Two parallel rods, 36 mm apart, guide a 0.7 kg print head from side to side on ball bushings. The carriages that hold them have inner faces 300 mm apart, with blind seats reamed 18.5 mm deep and a set screw in each. The head is flat, so a bushing may be no more than 16 mm across outside. Nearly all the head's weight hangs over the front rod, which may sag no more than 0.15 mm at mid-span. Indoor air with some plaster dust; 240 rods a year.

The front rod carries about 7 N. Taken as hinged at the seats, a 6 mm steel rod would sag 0.30 mm at mid-span, which is too much. An 8 mm rod sags 7 x 300³ / (48 x 205,000 x 201) = 0.10 mm. A 10 mm rod would be stiffer still, but its standard bushing is 19 mm across and won't fit. So it is 8 mm, with a 15 mm bushing.

Balls run straight on the surface, so it has to be hardened, ground shaft, bought in lengths and cut to 300 + 2 x 18 = 336 mm. That leaves 0.5 mm free at the bottom of each seat, so that a rod cut slightly long doesn't push the carriages apart.

Both ends get a 0.5 mm chamfer, which lets them enter bushings and seats without scraping. There are no flats or threads: the set screws bear on the round surface inside the seats, where no bushing runs.

The model, in CadQuery:

```python
"""X rod."""

import cadquery as cq

LEAD_IN = 0.5
CARRIAGE_X = 150
X_ROD_D = 8
X_ROD_SEAT = 18

X_ROD_L = 2 * (CARRIAGE_X + X_ROD_SEAT)

result = (
    cq.Workplane("XY")
    .circle(X_ROD_D / 2)
    .extrude(X_ROD_L)
    .faces("<Z or >Z")
    .edges()
    .chamfer(LEAD_IN)
)
```
